We need the body of an inline flow meter for cooling water. It joins the two end plates, carries the pipe loads between them and keeps a wet hall out (IP67). It holds no water and need never be opened.

Measure from the pipe axis at mid-length.
- End plates: 70 mm across, rims 44 mm either side, each with an inward step 66.9 mm in diameter and 2 mm long.
- Window, at the front, fitted from inside: pane 44.4 mm across round the curve, flush at radius 35 mm. Its 54 mm brim has its outer face at radius 32.4 mm and needs a 0.6 mm elastic bed.
- Connector stub, pointing down: 11.9 mm spigot, 16.5 mm flange seated 34 mm from the axis. A hand may pull 300 N along the pipe, 13.5 mm below that seat.

The internals slide in endways and reach radius 30.3 mm. Mark the flow direction on the back; seen from the front, the water runs from left to right. Maximum width is 80 mm; we build 2,000 a year.

Standard 70 × 2 mm tube in 304 is nearly the finished body and withstands the wet hall. Its ends are turned, and the openings and a 0.4 mm deep flow arrow are milled.

The 66 mm bore leaves exactly the 0.6 mm bed outside the window's brim. The opening is 46 mm across round the curve, which gives a 0.8 mm joint round the pane and a 4 mm lap over the brim. Warm air inside then presses the window onto its bond.

Each end is bored to 67 mm for 2.5 mm. The plate's 2 mm step cannot bottom there, so the rim closes on the end face, and the step backs the weld. A 0.4 mm outer chamfer marks the seam.

The stub gets a 12 mm hole in a 16.6 mm spot face. At 34 mm from the axis this face is just flat to its edge. It leaves 1 mm of wall at the thinnest point, where a 1.5 mm tube would leave 0.5 mm. The welded joint still has to be tested at 300 N.

The model, in build123d:

```python
"""Shell."""

from math import cos, radians, sin
from build123d import *

SHELL_R, SHELL_WALL, SHELL_L = 35, 2, 88  # tube DN 65 to EN 10357, whose bore is 66.7 at most
SHELL_IN = SHELL_R - SHELL_WALL
SEAM = 0.4
ARROW_L, ARROW_HEAD, ARROW_W, ARROW_DEPTH = 20, (5, 2.5), 1.5, 0.4  # flow arrow on the back
STEP_D, STEP_T = 67, 2  # locating step of the end plates
PLAY = 0.1
OPENING_D = 46
STUB_Z = 34
STUB_FLANGE = 16.5
M12 = 12
DOWN = (Align.CENTER, Align.CENTER, Align.MAX)


def wrapped_points(d, radius, count):
    """A circle wrapped on a cylinder along x, as seen from above."""
    turns = [radians(360 * k / count) for k in range(count)]
    return [(d / 2 * cos(t), radius * sin(d / 2 * sin(t) / radius)) for t in turns]


def wrapped_prism(d, radius=SHELL_R):
    with BuildPart() as prism:
        with BuildSketch():
            with BuildLine():
                Spline(*wrapped_points(d, radius, 24)[:13], tangents=[(0, 1), (0, -1)], tangent_scalars=[1, 1])
                mirror(about=Plane.XZ)
            make_face()
        extrude(amount=radius + 5)
    return prism.part


ARROW = [(-ARROW_L / 2, 0), *[(ARROW_L / 2 - ARROW_HEAD[0], side * ARROW_HEAD[1]) for side in (-1, 1)]]  # each stroke runs from here to the point

with BuildPart() as shell:
    Cylinder(SHELL_R, SHELL_L, rotation=(0, 90, 0))
    chamfer(shell.edges().filter_by(GeomType.CIRCLE), SEAM)
    Cylinder(SHELL_IN, SHELL_L, rotation=(0, 90, 0), mode=Mode.SUBTRACT)
    with GridLocations(SHELL_L, 0, 2, 1):
        Cylinder(STEP_D / 2, 2 * (STEP_T + 0.5), rotation=(0, 90, 0), mode=Mode.SUBTRACT)
    add(wrapped_prism(OPENING_D), rotation=(90, 0, 0), mode=Mode.SUBTRACT)
    with Locations((0, 0, -STUB_Z)):
        Cylinder((STUB_FLANGE + PLAY) / 2, 3, align=DOWN, mode=Mode.SUBTRACT)
        Cylinder(M12 / 2, 6, mode=Mode.SUBTRACT)
    with BuildSketch(Plane.XZ.offset(-SHELL_R)):
        for x, z in ARROW:
            SlotCenterPoint(((x + ARROW_L / 2) / 2, z / 2), (x, z), ARROW_W)
    extrude(amount=ARROW_DEPTH, mode=Mode.SUBTRACT)

result = shell.part
```
